- Carries one finger of a parallel gripper and joins it to the two rods that guide and drive it. Two per gripper, 6,000 a year.
- Datum: inner face X = 0, centre plane Y, underside of the gripper body Z.
- Rods, 11.985 mm with a flat 5 mm from the axis facing the centre plane, M8 thread in the end: a toothed one at (Y, Z) = (16, 39.5), which must be held square, and a piston rod at (-17, 16.5), aligned by its own bush.
- Another 12 mm rod slides through at (-16, 39.5), ending at X 21 when closed.
- Optional M10 x 1 stroke screw at (0, 26.5).
- Finger: M8 at (±20, -17); 6 mm pins at (0, -10.5) and (0, -23.5).
- Loads: 320 N with 6.5 N m; 315 N grip at the finger screws, 630 N if this jaw alone meets the work.
- Room: below the flange at Z 52, within 85 mm of width, out to X 30. When closed, the body's end plate is at X -6.
- Splashes, -10 to 60 °C.

The joint to the rods decides this part. A 315 N grip acts 33.5 mm below and 17 mm beside the piston rod, which is at most 11.8 N m. Each rod stands 8.5 mm deep in a D-shaped seat, and a 2.5 mm web takes the M8 head. At 11 N m the screw pulls 6.9 kN, enough to keep the rod's end face shut to about 15 N m. When this jaw alone meets the work, each rod brings 315 N, 33.5 and 56.5 mm above the finger screws. That is 28.4 N m in all, and the end face can open. Even if one joint took the lot, its seat's wall would bear the 13.4 N m beyond 15 at about 155 MPa over 7.4 mm of depth, under the 240 MPa at which 6061-T6 yields.

The toothed rod's seat is 11.95 mm, a 0.035 mm press fit, and its flat squares the teeth. The piston rod's seat is 12.04 mm, so that rod can follow its bush before retaining compound sets.

I mill the jaw from 6061-T6 flat bar, with rod seats and finger pin holes in one set-up, and anodise it. It is 21 mm thick at the rods. The finger tab is 14 mm, which gives the M8 threads 1.75 diameters. Even 630 N at the finger screws bends the tab's root with only 10.7 N m, about 5 MPa. A 14 mm hole clears the passing rod by 1 mm all round.

The part in CadQuery (millimetres):

```python
"""Jaw. X runs outward from the inner face."""

import math
import cadquery as cq

EDGE = 0.2  # broken edges
CORNER_R = 0.4  # corners of the outlines
LEAD = 0.3  # lead-in of seats and threads
SHOULDER_R = 30
RACK_Y, RACK_Z = 16, 39.5
PISTON_Y, PISTON_Z = 17, 16.5
ROD_D, ROD_PLAY = 12, 0.015  # g6 rods in bushes that are sized to suit: an open jaw has 0.04 of play at its finger face
GROUND_D = ROD_D - ROD_PLAY
FLAT = 5
JAW_T = 21
JAW_W = 64
JAW_TOP = 51
JAW_FLAT = 55
TAB_T, TAB_H = 14, 29
JAW_SINK_D, JAW_SINK = 15, 10  # M8
JAW_SCREW_CLEAR = 8.4
SEAT_DEEP, RACK_SEAT_D, ROD_SEAT_D = 8.5, 11.95, 12.04
SEAT_FLAT_W, RELIEF_R = 6.8, 1.6  # the cutter's reliefs lie beyond the rod's flat
PASS_D = 14
LIMIT_Z = 26.5  # M10 x 1; a stroke-limiting screw in it would meet the end plate
FINGER_Y, FINGER_Z, FINGER_PIN_D, FINGER_PIN_PITCH = 20, -17, 6, 13  # M8, and ISO 2338 pins of 6
MARK = 0.2  # centre line on top
SIDES = (1, -1)
HELD = [(RACK_Y, RACK_Z), (-PISTON_Y, PISTON_Z)]  # rods screwed to a jaw
SEATS = list(zip(HELD, (RACK_SEAT_D, ROD_SEAT_D)))
FINGER_SCREWS = [(s * FINGER_Y, FINGER_Z) for s in SIDES]
FINGER_PINS = [(0, FINGER_Z + s * FINGER_PIN_PITCH / 2) for s in SIDES]


def on_end(x, way):
    """A workplane across X that looks along way, with its local y up."""
    return cq.Workplane(cq.Plane((x, 0, 0), (0, way, 0), (way, 0, 0)))


def led_in(body, d, depth, lead=LEAD):
    """Holes with a 45 degree lead-in."""
    return body.cskHole(d, d + 2 * lead, 90, depth)


def shouldered(width, flat, z0, z1):
    """The outline that body and jaws share: upright sides that curve in to a flat top."""
    drop = math.sqrt(SHOULDER_R**2 - (SHOULDER_R - (width - flat) / 2) ** 2)
    half = math.asin(drop / SHOULDER_R) / 2
    mid_y = width / 2 - SHOULDER_R * (1 - math.cos(half))
    mid_z = z1 - drop + SHOULDER_R * math.sin(half)
    return (
        cq.Workplane("YZ")
        .moveTo(-width / 2, z0)
        .lineTo(width / 2, z0)
        .lineTo(width / 2, z1 - drop)
        .threePointArc((mid_y, mid_z), (flat / 2, z1))
        .lineTo(-flat / 2, z1)
        .threePointArc((-mid_y, mid_z), (-width / 2, z1 - drop))
        .close()
    )


def rod_seat(d):
    """A D-shaped seat with the same fit all round, its flat toward +X."""
    flat = FLAT + (d - GROUND_D) / 2
    return (
        cq.Sketch()
        .circle(d / 2)
        .push([(flat - RELIEF_R + d / 2, 0)])
        .rect(d, d, mode="s")
        .reset()
        .push([(flat - RELIEF_R, 0)])
        .slot(SEAT_FLAT_W, 2 * RELIEF_R, angle=90)
        .reset()
        .clean()
    )


def seat_plane(y, z):
    """On the jaw's inner face, with the flat toward the middle."""
    return cq.Plane((0, y, z), (0, -y, 0), (1, 0, 0))


jaw = shouldered(JAW_W, JAW_FLAT, -TAB_H, JAW_TOP).extrude(JAW_T)
jaw = jaw.edges("|X").edges("<Z or >Z").fillet(CORNER_R)
jaw = jaw.faces("<X or >X").edges().chamfer(EDGE)
jaw = jaw.cut(
    cq.Workplane("XY").box(2 * (JAW_T - TAB_T), JAW_W, 2 * TAB_H).translate((JAW_T, 0, -TAB_H))
)

# Its own rack and piston rod
for (y, z), d in SEATS:
    jaw = jaw.cut(cq.Workplane(seat_plane(y, z)).placeSketch(rod_seat(d)).extrude(SEAT_DEEP))
    reach = d / 2 + 1
    mouth = cq.selectors.BoxSelector(
        (-1, y - reach, z - reach), (1, y + reach, z + reach), boundingbox=True
    )
    jaw = jaw.edges(mouth).chamfer(LEAD)
jaw = (
    jaw.copyWorkplane(on_end(JAW_T, 1))
    .pushPoints(HELD)
    .cboreHole(JAW_SCREW_CLEAR, JAW_SINK_D, JAW_SINK, JAW_T)
)

# Way for the other jaw's rack, a like hole level with the piston rod, and the thread for a stroke limiter
jaw = jaw.copyWorkplane(on_end(JAW_T, 1)).pushPoints([(-y, z) for y, z in HELD]).hole(PASS_D, JAW_T)
for x, way in (0, -1), (JAW_T, 1):
    jaw = led_in(jaw.copyWorkplane(on_end(x, way)).pushPoints([(0, LIMIT_Z)]), 10, JAW_T)

# Finger face
for x, way in (0, -1), (TAB_T, 1):
    jaw = led_in(jaw.copyWorkplane(on_end(x, way)).pushPoints(FINGER_SCREWS), 8, TAB_T)
jaw = jaw.copyWorkplane(on_end(TAB_T, 1)).pushPoints(FINGER_PINS).hole(FINGER_PIN_D, TAB_T)

jaw = jaw.cut(cq.Workplane("YZ", origin=(0, 0, JAW_TOP)).polygon(4, 2 * MARK).extrude(JAW_T))

result = jaw
```
